A small robot watches for barriers with an M18 × 1 infrared switch. This part holds the switch above the robot's flat acrylic deck.

Requirements, measured from the deck's top face and from the line through two deck holes:
- The deck holes take M3 screws, 14 mm apart across the robot.
- The switch points straight ahead, midway between the screws, with its axis 17.5 mm above the deck.
- Two M18 nuts with 23.5 mm collars clamp it. They must be able to shift it fore and aft.
- A caster's nut plate lies on the deck 9.9 mm ahead of the screw line. Stay behind it.
- A head-on knock puts 40 N rearwards on the switch.
- Indoor use, handled by pupils. 200 a year.

The switch needs an upright face for its nuts and a foot for the screws, so an L bent from one strip is enough. I cut it from 3 mm acrylic by laser, heat it on a line and bend it over a form with a 3 mm inside radius.

The foot points back, away from the caster. The upright's front face stands 9.5 mm ahead of the screw line, 0.4 mm short of the nut plate.

The strip is 25 mm wide, so it backs the whole 23.5 mm collar. Its top is rounded about the 18.4 mm hole, which passes the thread freely.

The weakest section runs through the two 3.4 mm screw holes, where 18.2 mm of width is left. The knock gives 40 × 16 / (18.2 × 3² / 6) = 23 MPa, a third of acrylic's strength. The heel reaches 5 mm behind the screws, so they hold 40 × 17.5 / 5 = 140 N between them.

CAD program (OpenSCAD, mm):

```openscad
// Sensor bracket. Origin under the upright's rear face; the foot points back.

$fn = 96;

M3_CLEAR = 3.4;
TYRE_D = 30;
AXLE_Z = TYRE_D / 2;
CAN_FLATS = 12;
PLATE_T = 3;
PLATE_TOP = AXLE_Z - CAN_FLATS / 2;
EYE_Z = 26.5;
BRACKET_X = 189.5;  // the upright's rear face
BRACKET_W = 25;
BRACKET_HOLE_D = 18.4;
BRACKET_BEND_R = 3;
BRACKET_CORNER_R = 2;
BRACKET_SCREW_X = 183;
BRACKET_SCREWS = 14;
BRACKET_HEEL = 5;

heel = BRACKET_SCREW_X - BRACKET_HEEL - BRACKET_X;
eye = EYE_Z - PLATE_TOP;
bend = BRACKET_BEND_R;
top = eye + BRACKET_W / 2;
eps = 0.01;

// Quarter turn of the bend, from the foot up to the upright
function bend_arc(r) = [
    for (i = [0 : $fn / 4])
        let (a = -90 + i * 360 / $fn)
            [-bend + r * cos(a), PLATE_T + bend + r * sin(a)]
];

module side() {
    inner = bend_arc(bend);
    polygon(concat(
        [[heel, 0]],
        bend_arc(bend + PLATE_T),
        [[PLATE_T, top + eps], [0, top + eps]],
        [for (i = [len(inner) - 1 : -1 : 0]) inner[i]],
        [[heel, PLATE_T]]
    ));
}

// Seen from above: the heel's corners are rounded
module plan() {
    hull() {
        for (y = [-1, 1])
            translate([heel + BRACKET_CORNER_R, y * (BRACKET_W / 2 - BRACKET_CORNER_R)])
                circle(BRACKET_CORNER_R);
        translate([0, -BRACKET_W / 2])
            square([PLATE_T + eps, BRACKET_W]);
    }
}

// Seen along x: the upright ends in a half circle around the eye
module front() {
    hull() {
        translate([0, eye])
            circle(BRACKET_W / 2);
        translate([-BRACKET_W / 2, -1])
            square([BRACKET_W, 1]);
    }
}

difference() {
    intersection() {
        rotate([90, 0, 0])
            linear_extrude(BRACKET_W + 2, center = true)
                side();
        translate([0, 0, -1])
            linear_extrude(top + 2)
                plan();
        translate([heel - 1, 0, 0])
            rotate([90, 0, 90])
                linear_extrude(PLATE_T - heel + 2)
                    front();
    }

    // passes the M18 barrel
    translate([-eps, 0, eye])
        rotate([0, 90, 0])
            cylinder(d = BRACKET_HOLE_D, h = PLATE_T + 2 * eps);

    for (y = [-BRACKET_SCREWS / 2, BRACKET_SCREWS / 2])
        translate([BRACKET_SCREW_X - BRACKET_X, y, -eps])
            cylinder(d = M3_CLEAR, h = PLATE_T + 2 * eps);
}
```
